Please design the end fitting that joins a balancer's M6 pull rod to a fixed 8 mm pin in a medical arm.

Datum is the pin's axis. A wrapped bush, 8 mm bore, 10 mm outside and 10 mm long, goes between pin and fitting. Round the pin there is a pocket of 8.6 mm radius, 10.6 mm wide along the pin. The fitting enters it through an opening 12 mm wide along the pin. The rod lies square to the pin, on its centre line, and its end stands 14 mm from the axis. The pull is 590 to 880 N, always tension, while the fitting swings as the arm moves through 80°. It can't be reached once the arm is closed. We need 300 a year.

The bush is 10 mm long and the pocket 10.6 mm wide, so I make the fitting from 10 mm plate. C45 steel, cut to outline by laser, leaves only two holes to machine.

The head is 16 mm across, 0.6 mm clear of the pocket all round. With a 10 mm bore for the bush, 3 mm remains on each side: 880 / (2 × 3 × 10) = 15 MPa. A 10 mm square shank runs out to 25 mm from the pin's axis, and 4.5 mm fillets blend it into the head.

The M6 thread enters from the shank's end and stops 10 mm from the axis, leaving 5 mm of steel before the bore. The rod therefore engages over 11 mm, nearly twice its diameter. Round the thread the shank keeps about 72 mm², or 12 MPa. The low stress suits a part that nobody can inspect.

The part in CadQuery (millimetres):

```python
"""Rod eye."""

import cadquery as cq

ANCHOR_D = 8
EYE = (16, 10, 25)

eye = (
    cq.Workplane("XY")
    .circle(EYE[0] / 2)
    .extrude(EYE[1] / 2, both=True)
    .union(cq.Workplane("XY").box(EYE[2], EYE[1], EYE[1], centered=(False, True, True)))
)

# Blend the round eye into the shank
eye = (
    eye.edges("|Z")
    .edges(cq.selectors.BoxSelector((1, -EYE[1], -EYE[1]), (EYE[0], EYE[1], EYE[1])))
    .fillet(4.5)
)

# Anchor hole through the eye, rod hole into the end of the shank
eye = eye.faces(">Z").workplane(origin=(0, 0, 0)).hole(ANCHOR_D + 2)
eye = eye.faces(">X").workplane(origin=(0, 0, 0)).hole(6, 15)

result = eye
```
